This pin fixes a turning knob to the crank of a hand grater.

Datum: the crank arm's outer face.
- Arm: 1.2 mm thick, with a 4.1 mm hole.
- On the arm lies a washer 1.5 mm thick, 9.7 mm across, with a 4.1 mm hole. It must be clamped, as the knob's inner end turns on it.
- Knob: a tube 32.5 mm long, 11 mm outside, 10 mm bore. It must stay free to turn, with about 0.3 mm of room at each end, and must not come off. Its outer end needs a seat like the washer's.
- Sideways push: 25 N, at worst at the knob's outer end.
- The joint is permanent and must not loosen in daily dishwashing.
- One per product, 200,000 a year.

A stepped round pin in this number is cold headed from 304 wire, which needs no cutting.

The shank is 5.5 mm thick. It ends in a shoulder 1.5 mm above the arm, which presses on the washer when the 4.1 mm tail is riveted over behind the arm. The riveted head is 8 mm across and 1.5 mm high. Riveting therefore clamps the washer and never the knob.

The outer end is a cap, 11 mm across to match the knob, with a 9.7 mm seat 1.5 mm long under it. The cap's face stands 33.1 mm from the arm, so the 32.5 mm knob has 0.6 mm in all. At 11 mm, the cap is twice the shank's diameter, which heading can fill.

The worst push bends the tail by 25 × 32.8 = 820 N·mm. In a 4.1 mm section that is about 120 MPa, which 304 stands.

CAD program (OpenSCAD, mm):

```openscad
/* Knob pin. */

$fn = 96;

CRANK_T = 1.2;
KNOB_D = 11;
KNOB_L = 32.5;
CAP_H = 1.5;
SET_HEAD_D = 8;
SET_HEAD_H = 1.5;
// the knob is a tube that turns on the pin's cap and on a washer
KNOB_T = 0.5;
KNOB_PLAY = 0.3;
PIN_D = 5.5;
PIN_HOLE = 4.1;
JOURNAL_L = 1.5;
JOURNAL_D = KNOB_D - 2 * KNOB_T - KNOB_PLAY;
CAP_AT = KNOB_L + 2 * KNOB_PLAY;

SET_HEAD_R = SET_HEAD_H / 3;  // fillet of the set head
CAP_R = 2 * CAP_H / 3;        // fillet of the cap

// quarter circle about [x, z], counterclockwise from the angle start
function arc(x, z, r, start) =
    [for (i = [0 : $fn / 4]) let (a = start + i * 360 / $fn) [x + r * cos(a), z + r * sin(a)]];

module pin() {
    rotate_extrude()
        polygon(concat(
            [[0, -CRANK_T - SET_HEAD_H]],
            arc(SET_HEAD_D / 2 - SET_HEAD_R, -CRANK_T - SET_HEAD_H + SET_HEAD_R, SET_HEAD_R, -90),
            [
                [SET_HEAD_D / 2, -CRANK_T],
                [PIN_HOLE / 2, -CRANK_T],
                [PIN_HOLE / 2, JOURNAL_L],
                [PIN_D / 2, JOURNAL_L],
                [PIN_D / 2, CAP_AT - JOURNAL_L],
                [JOURNAL_D / 2, CAP_AT - JOURNAL_L],
                [JOURNAL_D / 2, CAP_AT],
                [KNOB_D / 2, CAP_AT]
            ],
            arc(KNOB_D / 2 - CAP_R, CAP_AT + CAP_H - CAP_R, CAP_R, 0),
            [[0, CAP_AT + CAP_H]]
        ));
}

pin();
```
